A low-profile PCI Express card is tied to its chassis by this part, which also frames two ports. With y from the card's finger edge and z from the board's underside, the chassis takes a plate from z -1.26 to 17.16, a tongue 10.2 wide down to y -10.8, and a flange seated at y 68.4, where a 6-32 or M3 screw stands 6.1 out from the plate's inner face, its shank reaching z 14.7. The board ends 1.04 behind that face; its M3 screws pass 10.5 and 5.8 from its end, at y 9.45 and 63.35, and a snagged cable puts 70 N on the upper one. The ports' earthing fingers need openings 15.25 wide, z 1.17 to 11.67, at y 28 and 51.4, and lamps shine at z 2, y 14.8, 17.8, 38.2 and 41.2. Nothing may reach below z -2.67. Make 200,000 a year.

Everything here can be folded from one sheet, so it is 0.86 mm DC01 steel from a progressive die, tapped, tumbled and nickel-plated to give the earthing fingers a clean contact.

The port openings leave strips of only 2.4 and 5.5 mm beside them. Both long edges are therefore turned in by 2.75 to stiffen the face.

Two ears, 8 wide, grow from the lower edge and step up 0.4 to meet the board's underside. The sheet alone would hold 1.7 turns of an M3 thread, so a collar 1 high is drawn down round each hole, which makes 3.7 turns and reaches only z -1.86. The 70 N pull gives 70 / (5 x 0.86) = 16 MPa across the ear beside the thread.

The top flange turns outward, with an open slot 4.4 wide for either chassis screw and a 0.4 dimple underneath that bites on the chassis for earth. The tongue leans out 5°, and the 5 mm hole above it serves as the die's pilot. Lamp holes are 2 mm.

The part in CadQuery (millimetres):

```python
"""Bracket."""

import cadquery as cq
from math import cos, radians, sin

BOARD_T = 1.57
SCREWS = [(10.5, 9.45), (5.8, 63.35)]
PORTS_Y = (51.4, 28)
BRACKET_X, BRACKET_T, BRACKET_R = -1.04, 0.86, 0.45
BRACKET_W, BRACKET_L, BRACKET_Z, BRACKET_TOP = 18.42, 79.2, 7.95, 68.4
TIP_W, TIP_ANGLE, TAPER_Y, TIP_HOLE_D, TIP_HOLE_Y = 10.2, 5, 1.05, 5, 2.1
RIM_W, RIM_Y, RELIEF, EAR_W = 2.75, (10.2, 61), 1, 8
HEAD_W, HEAD_L, HEAD_Z, FORK_X, FORK_W, FORK_Z = 18.6, 11.84, 2, 6.1, 4.4, 14.7
DIMPLE_X, DIMPLE_Z, DIMPLE_D, DIMPLE_H = 9, 5.3, 1.2, 0.4
OPENING_W, OPENING_H, OPENING_Z = 15.25, 10.5, BOARD_T - 0.4  # SFP bezel opening, at its greatest height
LAMPS_Y, LAMP_Z, LAMP_D = [y - below for y in PORTS_Y for below in (10.2, 13.2)], 2, 2
JOG_AT, JOG_ANGLE = 1, 18  # the ears step up to the board
THREAD_D, BOSS_H = 3, 1  # collars drawn as high as the sheet allows, tapped M3
EAST, WEST, NORTH, SOUTH = (1, 0), (-1, 0), (0, 1), (0, -1)


def outward(way, along, out, radius=0):
    return (way[0] * out, along, radius) if way[0] else (along, way[1] * out, radius)


def tab(middle, width, length, radius, root=0):
    a, b = middle - width / 2, middle + width / 2
    return [(a, root, 0), (a, root + length, radius), (b, root + length, radius), (b, root, 0)]


def outline(corners):
    sketch = cq.Sketch().polygon([c[:2] for c in (*corners, corners[0])])
    for u, v, radius in corners:
        if radius:
            sketch = sketch.vertices(cq.NearestToPointSelector((u, v, 0))).fillet(radius).reset()
    return sketch


def panel(plane, corners):
    return cq.Workplane(plane).placeSketch(outline(corners)).extrude(BRACKET_T)


def flange(plane, way, at, angle, corners, flanges=()):
    """Makes a bend, its panel and the flanges on that; returns them and the panel's plane."""
    ends = [outward(way, c[0], at)[:2] for c in (corners[0], corners[-1])]
    way_out = cq.Vector(*way, 0)
    centre = way_out * at + cq.Vector(0, 0, BRACKET_T + BRACKET_R if angle > 0 else -BRACKET_R)
    axis = way_out.cross(cq.Vector(0, 0, 1))
    root = cq.Wire.makePolygon(
        [(*ends[0], 0), (*ends[1], 0), (*ends[1], BRACKET_T), (*ends[0], BRACKET_T)], close=True)
    bend = cq.Solid.revolve(root, [], abs(angle), centre, centre + axis * (1 if angle > 0 else -1))
    bent = cq.Plane(plane.location * cq.Location(centre) * cq.Location(cq.Vector(0, 0, 0), axis, angle)
                    * cq.Location(way_out * at - centre))
    body = panel(bent, [outward(way, *c) for c in corners]).union(bend.moved(plane.location))
    for further in flanges:
        body = body.union(flange(bent, *further)[0])
    return body, bent


FACE_PLANE = cq.Plane(origin=(0, 0, 0), xDir=(0, 0, 1), normal=(-1, 0, 0))
LOW_Z, HIGH_Z = BRACKET_Z - BRACKET_W / 2, BRACKET_Z + BRACKET_W / 2
SETBACK = BRACKET_T + BRACKET_R
RIM_Z, SILL_Z, HEAD_Y = HIGH_Z - SETBACK, LOW_Z + SETBACK, BRACKET_TOP - BRACKET_R
EARS_Y = (SCREWS[0][1] - EAR_W / 2, SCREWS[1][1] + EAR_W / 2)
NECK_Y = TAPER_Y - (BRACKET_W - TIP_W) / 2
TIP_Y = NECK_Y - 0.5
FACE = [(BRACKET_Z + TIP_W / 2, TIP_Y, 0), (BRACKET_Z + TIP_W / 2, NECK_Y, 0.5), (HIGH_Z, TAPER_Y, 1),
        (HIGH_Z, RIM_Y[0] - RELIEF, 0.5), (RIM_Z - 0.5, RIM_Y[0] - RELIEF, 0.45), (RIM_Z - 0.5, RIM_Y[0], 0.45), (RIM_Z, RIM_Y[0], 0),
        (RIM_Z, RIM_Y[1], 0), (RIM_Z - 0.5, RIM_Y[1], 0.45), (RIM_Z - 0.5, RIM_Y[1] + RELIEF, 0.45), (HIGH_Z, RIM_Y[1] + RELIEF, 0.5),
        (HIGH_Z, HEAD_Y, 0), (HEAD_Z, HEAD_Y, 0), (HEAD_Z, EARS_Y[1], 0.45), (SILL_Z, EARS_Y[1], 0),
        (SILL_Z, EARS_Y[0], 0), (SILL_Z + 0.5, EARS_Y[0], 0.45), (SILL_Z + 0.5, EARS_Y[0] - RELIEF, 0.45), (LOW_Z, EARS_Y[0] - RELIEF, 0.5),
        (LOW_Z, TAPER_Y, 1), (BRACKET_Z - TIP_W / 2, NECK_Y, 0.5), (BRACKET_Z - TIP_W / 2, TIP_Y, 0)]
OPENINGS = [[outward(EAST, *c[:2], 0.45) for c in tab(y, OPENING_W, OPENING_H, 0, OPENING_Z)] for y in PORTS_Y]
FACE_HOLES = [*[(LAMP_Z, y, LAMP_D) for y in LAMPS_Y], (BRACKET_Z, TIP_HOLE_Y, TIP_HOLE_D)]
JOG = radians(JOG_ANGLE)
JOG_L = (-LOW_Z - BRACKET_T - (SETBACK + BRACKET_R) * (1 - cos(JOG))) / sin(JOG)
EAR_X = BRACKET_X + BRACKET_R + JOG_AT + (SETBACK + BRACKET_R) * sin(JOG) + JOG_L * cos(JOG)
EAR_HOLES = [(y, x - EAR_X) for x, y in SCREWS]
DIMPLE = (DIMPLE_Z, DIMPLE_X - SETBACK)


def bracket_sill():
    a, b, out = EARS_Y[0] + EAR_W, EARS_Y[1] - EAR_W, RIM_W - BRACKET_R
    return (WEST, -SILL_Z, -90, [
        (EARS_Y[0], 0, 0), (EARS_Y[0], JOG_AT, 0), (a, JOG_AT, 0), (a, 0.4, 0.45), (a + RELIEF, 0.4, 0.45), (a + RELIEF, out, 1),
        (b - RELIEF, out, 1), (b - RELIEF, 0.4, 0.45), (b, 0.4, 0.45), (b, JOG_AT, 0), (EARS_Y[1], JOG_AT, 0), (EARS_Y[1], 0, 0)], JOGS)


def bracket_head():
    end, top = HEAD_L - SETBACK, HEAD_Z + HEAD_W
    far, near = FORK_X + FORK_W / 2 - SETBACK, FORK_X - FORK_W / 2 - SETBACK
    return (NORTH, HEAD_Y, 90, [
        (HEAD_Z, 0, 0), (HEAD_Z, end, 1.5), (top, end, 1.5), (top, far, 1), (FORK_Z, far, 2.15), (FORK_Z, near, 2.15),
        (top, near, 0.9), (top, 0.5, 0.9), (HIGH_Z, 0.5, 0.45), (HIGH_Z, 0, 0)])


EARS = [(WEST, JOG_L, JOG_ANGLE, tab(y, EAR_W, out + EAR_W / 2, 3.5)) for y, out in EAR_HOLES]
JOGS = [(WEST, JOG_AT, -JOG_ANGLE, tab(y, EAR_W, JOG_L, 0), [ear]) for (y, _), ear in zip(EAR_HOLES, EARS)]
SILL, HEAD = bracket_sill(), bracket_head()
RIM = (EAST, RIM_Z, -90, tab(sum(RIM_Y) / 2, RIM_Y[1] - RIM_Y[0], RIM_W - BRACKET_R, 1.5))
TIP = (SOUTH, -TIP_Y, TIP_ANGLE, tab(BRACKET_Z, TIP_W, BRACKET_L - BRACKET_TOP + TIP_Y - 0.1, 2))

bracket = panel(FACE_PLANE, FACE)
for opening in OPENINGS:
    bracket = bracket.cut(panel(FACE_PLANE, opening))
for z, y, d in FACE_HOLES:
    bracket = bracket.cut(cq.Workplane(FACE_PLANE).moveTo(z, y).circle(d / 2).extrude(BRACKET_T))
for f in (RIM, SILL, TIP):
    bracket = bracket.union(flange(FACE_PLANE, *f)[0])
head_body, head = flange(FACE_PLANE, *HEAD)
bracket = bracket.union(head_body)

bosses = (
    cq.Workplane("XY", origin=(0, 0, -BRACKET_T - BOSS_H))
    .pushPoints([(x - BRACKET_X, y) for x, y in SCREWS])
)
bracket = bracket.union(bosses.circle((THREAD_D + BRACKET_T) / 2).extrude(BOSS_H, combine=False))
bracket = bracket.cut(bosses.circle(THREAD_D / 2).extrude(BRACKET_T + BOSS_H, combine=False))

# earthing dimple under the head
dimple = cq.Solid.makeCone(DIMPLE_D / 2 + DIMPLE_H, DIMPLE_D / 2, DIMPLE_H)
bracket = bracket.union(dimple.moved(head.location * cq.Location(cq.Vector(*DIMPLE, BRACKET_T))))
bracket = bracket.cut(dimple.moved(head.location * cq.Location(cq.Vector(*DIMPLE, 0))))

result = bracket
```
